- Houses and cools the motor controller under one arm of a spraying drone. It hangs open side up beneath a flat cast lid, in the rotor's wash.
- Lid: M3 threads at (±69, ±26.5) mm from the centre, with a 0.8 mm compressed gasket. The leads leave upward through a 46 × 40 mm window in the lid, centred at x = 43.
- Board: 126 × 54 × 1.6 mm, M2.5 screws at (±58, ±22), underside 12.5 mm below the housing's rim. Its transistors give off about 40 W through a 2.5 mm thermal pad below the board.
- Clear resin will cover the board by 3 mm. Water that gets in above it must run out.
- A lamp's light guide, 3 × 10 mm, enters from below at x = -60, its long side across.
- Room: 66 mm wide and 25 mm deep below the gasket.
- Environment: spray, fertiliser, dust.
- Needed: 80,000 a year.

The housing is a tray, a heat sink and a mould for the resin at once, so I die cast it in A380. It is painted, because the alloy holds 3 to 4% copper and would pit in fertiliser if left bare.

The tray is 150 × 64 mm and 17 mm deep, with a 2 mm floor and walls of about 2.2 mm at the rim. Four bosses hold the board 2.5 mm above the floor, the thickness of the pad. They continue outside the floor to give the M2.5 threads depth. The inner corners step in around the four through holes, which keeps the M3 screws outside the resin.

Sixteen fins, 7 mm high, run across the tray. With the walls and floor they give about 0.03 m². At 50 W/m²K in the wash, 40 W would raise them by some 26 K, to be tested. Tray and fins are 24 mm deep and fit the room.

A 5 mm hole in each end wall starts 0.1 mm above the resin and lets water out. The slot for the light guide has 0.1 mm of play a side and lies clear of the fins. The guide is glued in before the resin is poured, so that none runs out round it.

The part in FreeCAD (millimetres):

```python
"""Controller housing."""

import math

import FreeCAD as App
import Part
from FreeCAD import Vector

UP = Vector(0, 0, 1)
DOWN = Vector(0, 0, -1)
BOTH = (1, -1)
DRAFT = 1.5
PITCH = {2: 0.4, 2.5: 0.45, 3: 0.5, 4: 0.7, 5: 0.8, 6: 1, 8: 1.25, 12: 1, 32: 2}  # ISO 261


def tan(degrees):
    return math.tan(math.radians(degrees))


def corners(x, y):
    return [(i * x, j * y) for i in BOTH for j in BOTH]


ESC_L = 150
ESC_W = 64
ESC_DEEP = 17
ESC_FIN = 7
ESC_SCREWS = corners(69, 26.5)
ESC_BOARD_SCREWS = corners(58, 22)
ESC_BOARD_Z = -12.5
ESC_DRAIN_D, ESC_DRAIN_SILL = 5, 0.1  # a drain in each end wall, just over the resin
BEACON_X = -60
BEACON_STEM = (3, 10)
ESC_FIN_PITCH = 7.25
BOARD_T = 1.6
POTTING = 3


def peg(at, d, length, along=UP, draft=0):
    """A round boss or hole that starts at d and narrows by the draft."""
    return Part.makeCone(d / 2, d / 2 - length * tan(draft), length, at, along)


def outline(points, z, r=0, inset=0):
    """A counterclockwise polygon with rounded corners, drawn in by inset."""
    points = [Vector(x, y, z) for x, y in points]
    bends = []
    for before, at, after in zip(points[-1:] + points, points, points[1:] + points[:1]):
        come, go = (at - before).normalize(), (after - at).normalize()
        at = at + UP.cross(come + go) * (inset / (1 + come.dot(go)))
        turn = math.atan2(come.cross(go).z, come.dot(go))
        radius = r - math.copysign(1, turn) * inset if r else 0
        run = radius * math.tan(abs(turn) / 2)
        middle = at + (go - come).normalize() * (math.hypot(radius, run) - radius)
        bends.append((at - come * run, middle, at + go * run))
    edges = []
    for bend, following in zip(bends, bends[1:] + bends[:1]):
        if r:
            edges.append(Part.Arc(*bend).toShape())
        edges.append(Part.LineSegment(bend[2], following[0]).toShape())
    return Part.Wire(edges)


def prism(points, start, end, r=0, draft=DRAFT, inset=0):
    """A solid from start to end along z, which narrows by the draft."""
    wires = [outline(points, z, r, inset + abs(z - start) * tan(draft)) for z in (start, end)]
    return Part.makeLoft(wires, True, True)


def pad(length, width, start, end, at=(0, 0), **how):
    points = [(at[0] + i * length / 2, at[1] + j * width / 2) for i, j in ((-1, -1), (1, -1), (1, 1), (-1, 1))]
    return prism(points, start, end, **how)


def drilled(at, along, d, depth):
    """A drilled hole with the drill's point."""
    r = d / 2
    return [
        Part.makeCylinder(r, depth + 1.5, at - along * 1.5, along),
        Part.makeCone(r, 0, 0.6 * r, at + along * depth, along),
    ]


def tapped(at, along, size, thread):
    bits = drilled(at, along, round(size - PITCH[size], 2), thread + 3 * PITCH[size])
    return bits + [Part.makeCylinder(size / 2, thread + 1.5, at - along * 1.5, along)]


def cornered(length, width, corner):
    """A rectangle with a square taken out of each corner."""
    quarter = [(length / 2, width / 2 - corner), (length / 2 - corner, width / 2 - corner), (length / 2 - corner, width / 2)]
    return [(i * x, j * y) for i, j in ((1, 1), (-1, 1), (-1, -1), (1, -1)) for x, y in quarter[::i * j]]


ESC_DRAIN_Z = ESC_BOARD_Z + BOARD_T + POTTING + ESC_DRAIN_SILL + ESC_DRAIN_D / 2

piece = pad(ESC_L, ESC_W, 0, -ESC_DEEP, r=6)
fins = [
    pad(2.6, ESC_W - 3, -ESC_DEEP, -ESC_DEEP - ESC_FIN, at=(i * ESC_FIN_PITCH, 0), draft=3)
    for i in range(-7, 9)
]
piece = piece.fuse(fins)
piece = piece.cut(prism(cornered(ESC_L - 4.4, ESC_W - 4.4, 7.6), 0, -ESC_DEEP + 2, r=3))
piece = piece.cut([peg(Vector(x, y, -ESC_DEEP), 3.3, ESC_DEEP, draft=-1) for x, y in ESC_SCREWS])

bosses = []
for x, y in ESC_BOARD_SCREWS:
    bosses.append(peg(Vector(x, y, -ESC_DEEP + 1), 6.2, ESC_DEEP + ESC_BOARD_Z - 1, draft=3))
    # a quarter turn puts the seam of the boss inside the fin
    lower = peg(Vector(x, y, -ESC_DEEP), 6.6, ESC_FIN - 1, DOWN, 3)
    bosses.append(lower.rotated(Vector(x, y, 0), UP, 90))
piece = piece.fuse(bosses)

piece = piece.cut(pad(*BEACON_STEM, -ESC_DEEP, 2 - ESC_DEEP, (BEACON_X, 0), r=1, draft=-2, inset=-0.1))

holes = []
for x, y in ESC_BOARD_SCREWS:
    holes += tapped(Vector(x, y, ESC_BOARD_Z), DOWN, 2.5, 5)
for s in BOTH:
    holes += drilled(Vector(s * ESC_L / 2, 0, ESC_DRAIN_Z), Vector(-s, 0, 0), ESC_DRAIN_D, 5)
piece = piece.cut(holes)

result = piece.removeSplitter()
Part.show(result)
```
